When the user's thumb presses a sealant gun's brake plate, this part passes the push on to the drive plate; it is also the rear guide of the 8 mm rod.

Datum is the front face of a nylon boss. Its bore is 11.1 mm, widening to 11.3, and 6.5 mm long; behind it the hole opens to 15 mm for a brake spring of 12.4 mm inside diameter.

The drive plate rests 4.75 mm ahead of the datum and must be moved at least 0.7 mm forward. Its rear face has an 11.8 mm countersink round the rod. The brake plate's nearest point is 18.4 mm behind the datum at rest, and 17.0 mm when pressed.

The rod loads the part sideways with up to 390 N and drags it forward, which must not exceed 1.3 mm. It goes in from the front, with no loose fasteners. 30,000 a year.

Acetal slides on plated steel and is springy enough to snap in, so one moulding does it all.

The sleeve is 22.5 mm long. Its rear end lies 17.75 mm behind the datum: clear of the resting brake plate, and pushed 0.75 mm forward by the pressed one. The head is 13 mm across, to bear outside the drive plate's countersink, and rests on the boss.

The shank is 10.9 mm and bears the side load at 390 / (10.9 × 6.5) = 5.5 MPa. The bore is 8.3 mm in the middle and widens slightly to both ends, as two core pins meet there.

Two barbs, 12.1 mm across, pass inside the spring and catch 0.4 mm a side behind the boss's bore after 1.2 mm of float. They stand on tongues 4 mm wide, freed by 1 mm slits, which spring in on the way through. The mould parts along the axis, with slits and barbs in its line of draw.

CAD program (OpenSCAD, mm):

```openscad
/*
Release sleeve. Its front end is at z = 0, 4.75 mm ahead of the brief's datum, and z runs rearward.

The neighbours' places among the constants have x rearward too, with the datum at x = 57, and y up from the rod's axis.
*/

$fn = 96;

DRAFT = 1;
CORE_DRAFT = 0.6;
EDGE = 0.8;
PLAY = 0.3;
FAR = 200;  // beyond any moulding
EPS = 0.01;
GUIDE_D = 8.3;
REAR_BOSS_FROM = 57;
SEAT_X = 63.5;  // seat of the brake spring
PIVOT = [54, -29];
DRIVE_PIN = [1, 13];  // from the pivot
BUSH_D = 7.3;
DRIVE_T = 4.5;
DRIVE_HOLE = 8.2;
DRIVE_TILT = 2.3;
DRIVE_SINK = 11.8;
SLEEVE_D = 10.9;
SLEEVE_HEAD_D = 13;
SLEEVE_L = 22.5;  // on release it stands the drive plate upright
BARB_D = 12.1;
BARB_L = 2.5;
BARB_LAND = 0.5;
SLEEVE_FLOAT = 1.2;
TONGUE_W = 4;
TONGUE_L = 6.5;
TONGUE_SLIT = 1;
SLOPE = tan(DRAFT);
CORE_SLOPE = tan(CORE_DRAFT);
DRIVE_LEAN = tan(DRIVE_TILT);
DRIVE_LAND = DRIVE_T - (DRIVE_SINK - DRIVE_HOLE) / 2;
DRIVE_BACK = DRIVE_T - DRIVE_LAND / 2;
PIN = PIVOT + DRIVE_PIN;
DRIVE_X = PIN[0] - (BUSH_D / 2 + DRIVE_BACK) / cos(DRIVE_TILT) - PIN[1] * DRIVE_LEAN;
SLEEVE_X = round(100 * (DRIVE_X + DRIVE_BACK + SLEEVE_HEAD_D / 2 * DRIVE_LEAN)) / 100;
SLEEVE_HEAD = REAR_BOSS_FROM - SLEEVE_X;
BARB_Z = SEAT_X + SLEEVE_FLOAT - SLEEVE_X;


// A profile of (radius, z) turned about z.
module turned(points) {
    rotate_extrude() polygon(points);
}

module sleeve_tube() {
    guide = GUIDE_D / 2;
    shank = SLEEVE_D / 2;
    head = SLEEVE_HEAD_D / 2;
    lean = CORE_SLOPE * SLEEVE_L / 2;
    turned([
        [guide, SLEEVE_L / 2],
        [guide + lean, 0],
        [head - SLOPE * SLEEVE_HEAD, 0],
        [head, SLEEVE_HEAD],
        [shank, SLEEVE_HEAD],
        [shank - CORE_SLOPE * (SLEEVE_L - SLEEVE_HEAD), SLEEVE_L],
        [guide + lean + PLAY, SLEEVE_L],
        [guide + lean, SLEEVE_L - EDGE]
    ]);
}

// the slits trim the barbs' sides and front faces to size
module barbs() {
    root = (SLEEVE_D - PLAY) / 2;
    barb = BARB_D / 2;
    intersection() {
        turned([
            [root, BARB_Z - EPS],
            [barb, BARB_Z - EPS],
            [barb, BARB_Z + BARB_LAND],
            [root, BARB_Z + BARB_L]
        ]);
        cube([TONGUE_W + 2 * EPS, FAR, FAR], center = true);
    }
}

// slits free the tongues, which spring in on the way through the bore
module slits() {
    translate([0, 0, BARB_Z])
        rotate([90, 0, 0])
            linear_extrude(2 * BARB_D, center = true) {
                translate([-TONGUE_W / 2 - TONGUE_SLIT, -TONGUE_SLIT])
                    square([TONGUE_W + 2 * TONGUE_SLIT, TONGUE_SLIT]);
                for (side = [-1, 1])
                    translate([side * (TONGUE_W + TONGUE_SLIT) / 2, 0])
                        hull() {
                            translate([-TONGUE_SLIT / 2, -TONGUE_SLIT])
                                square(TONGUE_SLIT);
                            for (x = [-1, 1])
                                translate([x * (TONGUE_SLIT - EDGE) / 2, TONGUE_L - EDGE / 2])
                                    circle(d = EDGE);
                        }
            }
}

difference() {
    union() {
        barbs();
        sleeve_tube();
    }
    slits();
}
```
